This piece fixes a zipper foot to a sewing machine's presser bar and carries a sliding bar that the user clamps by hand. Measure from the presser bar's flat left side, its rearmost line and the axis of its 3.5 mm mounting screw. The presser bar is 6 to 7 mm across. The sliding bar is 10 mm high and 1.8 mm thick, with its front face 1.5 mm behind the rearmost line and its middle 2.7 mm above the axis; its slot, 4.75 by 15.9 mm, must allow 11.4 mm of travel. An M3 clamp screw enters from behind, 16.7 mm right of the flat at the sliding bar's mid-height, and pulls with up to 400 N. An arm on the sliding bar passes 8.4 mm below the axis. The cloth pushes up with 50 N, 11.1 mm ahead of the rearmost line and between 1.8 mm left and 9.6 mm right of the flat. Use is indoors, with damp fingers; 200,000 are needed a year.

The piece must grip a round bar, guide a flat one and hold a thread. One sheet of S355 steel, 1.5 mm thick, does all three from a progressive die, then gets nickel.

- **Claws:** two, each 4.5 mm high, bend forward along the flat and turn in at 45°. Their 4 mm gap passes the mounting screw. They end 6.5 mm below its axis, 1.9 mm above the moving arm.
- **Lips:** most of the top edge and the right part of the bottom edge lean back at 45° and stiffen the web. Their bends start 7.6 mm apart, so a 10 mm bar would not reach the web.
- **Seat:** a milling pass cuts square shoulders 10.15 mm apart. The bar lies flat, with 0.15 mm of play.
- **Thread:** 1.5 mm of sheet gives three turns of M3 at most. A drawn collar adds 0.7 mm. At 4.5 mm across, it also runs in the slot and stops the bar after 15.9 − 4.5 = 11.4 mm.
- **Outer edges:** rounded by 0.3 mm, so that they don't snag cloth.

CAD program (CadQuery, mm):

```python
"""Bracket. x points forward from the presser bar's rearmost line, y to the right and z up.

The origin is on the claws' outer face, 1.5 left of the presser bar's flat, and at the sliding bar's mid-height, 2.7 above the mounting screw's axis.
"""

from math import atan2, cos, degrees, radians, sin, tan
import cadquery as cq

claw_h, claw_gap = 4.5, 4
claw_reach, claw_tip, claw_angle, claw_tip_r = 6.6, 3.6, 45, 1.8
claw_bend_r, tip_bend_r = 1.2, 1.2
gap_end, gap_r = 2.9, 1.2  # the gap between the claws runs on past their bend
web_t, web_l, web_under, tab_w = 1.5, 28, 4.6, 6
channel_h = 7.6  # between the bends of the lips
lip_l, lip_angle, lip_bend_r, lip_corner_r = 4, 45, 1.2, 1.2
top_lip_y, low_lip_y, notch_r = 6.5, 16.3, 0.8
relief_l, relief_r = 3, 1.2  # the relief beside the lower lip reaches the start of its bend
seat_play = 0.15  # square shoulders in the roots of the flared lips keep the bar from turning
screw_y = 18.2
thread_d = 3
dish_d, dish_depth, mouth_d = 6, 0.15, 3.4
collar_d, collar_h = thread_d + web_t, 0.7  # tapped collar, runs in the slot
edge_r = 0.3
bar_t = 1.8
bar_h = 10
claw_z = channel_h / 2 - claw_h - claw_gap / 2  # the mounting screw, from the slot's middle
claw_bottom, seat_h = claw_z - claw_gap / 2 - claw_h, bar_h + seat_play


def polar(start, length, angle):
    return start[0] + length * cos(radians(angle)), start[1] + length * sin(radians(angle))


def outline(corners):
    """A sketch through corners (x, y, radius)."""
    points = [c[:2] for c in corners]
    sketch = cq.Sketch().polygon(points + points[:1])
    for x, y, r in corners:
        if r:
            sketch = sketch.reset().vertices(cq.selectors.NearestToPointSelector((x, y, 0))).fillet(r)
    return sketch.reset()


def bent(points, radii, t):
    """The section of a sheet along its middle line, with the inside radius of each bend."""
    angles = [degrees(atan2(b[1] - a[1], b[0] - a[0])) for a, b in zip(points, points[1:])]
    left, right = [], []
    for point, a, b, r in zip(points, angles[:1] + angles, angles + angles[-1:], [0, *radii, 0]):
        for side, corners in ((1, left), (-1, right)):
            x, y = polar(point, side * t / 2 / cos(radians((b - a) / 2)), (a + b) / 2 + 90)
            corners.append((x, y, r + t if side * (b - a) < 0 else r))
    return outline(left + right[::-1])


def sharp_edges(part):
    """The edges at which two faces meet in a corner."""
    faces = [(f, f.Edges()) for f in part.Faces()]

    def is_sharp(edge):
        middle = edge.positionAt(0.5)
        normals = [f.normalAt(middle) for f, edges in faces if any(edge.isSame(e) for e in edges)]
        return len(normals) == 2 and degrees(normals[0].getAngle(normals[1])) > 20

    return [e for e in part.Edges() if is_sharp(e)]


def web_corners():
    """The web's lower edge (y, z, radius), from the lower claw to the relief beside the lower lip."""
    return [(tab_w, claw_bottom, notch_r), (tab_w, -web_under, notch_r), (low_lip_y - relief_l, -web_under, relief_r),
            (low_lip_y - 2 * notch_r, -channel_h / 2, relief_r)]


mid, bend_y = web_t / 2, web_t + claw_bend_r
lip_root = channel_h / 2 + (lip_bend_r + mid) * tan(radians(lip_angle / 2))
lip_x, lip_z = polar((-mid, lip_root), lip_l, 90 + lip_angle)
tip = polar((claw_reach, mid), claw_tip, claw_angle)

# Channel, with both lips cut back at the left
channel = (
    cq.Workplane("XZ", origin=(0, web_l, 0))
    .placeSketch(bent([(lip_x, lip_z), (-mid, lip_root), (-mid, -lip_root), (lip_x, -lip_z)], [lip_bend_r] * 2, web_t))
    .extrude(web_l - bend_y)
)
for lip_y, z in ((top_lip_y, channel_h), (low_lip_y, -channel_h)):
    notch = cq.Workplane(origin=(0, 0, z)).box(2 * channel_h, 2 * lip_y, channel_h).edges("|X").fillet(notch_r)
    channel = channel.cut(notch)

# The web's lower left part, and the claws
web = (
    cq.Workplane("YZ")
    .placeSketch(outline([(bend_y, 0, 0), (bend_y, claw_bottom, 0), *web_corners(),
                          (low_lip_y, -channel_h / 2, 0), (low_lip_y, 0, 0)]))
    .extrude(-web_t)
)
claws = (
    cq.Workplane(origin=(0, 0, claw_bottom))
    .placeSketch(bent([(-mid, bend_y + mid), (-mid, mid), (claw_reach, mid), tip], [claw_bend_r, tip_bend_r], web_t))
    .extrude(2 * claw_h + claw_gap)
)
gap = (
    cq.Workplane(origin=(0, 0, claw_z))
    .box(2 * claw_reach, 2 * gap_end, claw_gap)
    .edges("|X").fillet(gap_r)
)
tip_gap = cq.Workplane(origin=(claw_reach, 0, claw_z)).box(2 * claw_tip, 2 * tab_w, claw_gap)
body = channel.union(web).union(claws).cut(gap).cut(tip_gap)

# Corners of the blank, then its tumbled edges
body = (
    body.edges("%LINE")
    .filter(lambda e: abs(e.Length() - web_t) < 1e-4 and e.Center().x > tip[0] - 0.01)
    .fillet(claw_tip_r)
)
body = (
    body.edges("%LINE")
    .filter(lambda e: abs(e.Length() - web_t) < 1e-4 and e.Center().x < lip_x + 0.01)
    .fillet(lip_corner_r)
)
body = body.newObject(sharp_edges(body.val())).fillet(edge_r)

# Square seat for the bar
seat = cq.Workplane(origin=(-web_t - bar_t, 0, 0)).box(bar_t, web_l, seat_h, centered=(False, False, True))
body = body.cut(seat)

# Tapped collar, and the dish and mouth that it draws into the front
collar = cq.Workplane("YZ", origin=(-web_t, screw_y, 0)).circle(collar_d / 2).extrude(-collar_h)
dish = cq.Solid.makeCone(mouth_d / 2, dish_d / 2, dish_depth, cq.Vector(-dish_depth, screw_y, 0), cq.Vector(1, 0, 0))
result = (
    body.union(collar)
    .copyWorkplane(cq.Workplane("YZ"))
    .pushPoints([(screw_y, 0)])
    .cskHole(thread_d, mouth_d, 82)
    .cut(cq.Workplane(obj=dish))
)
```
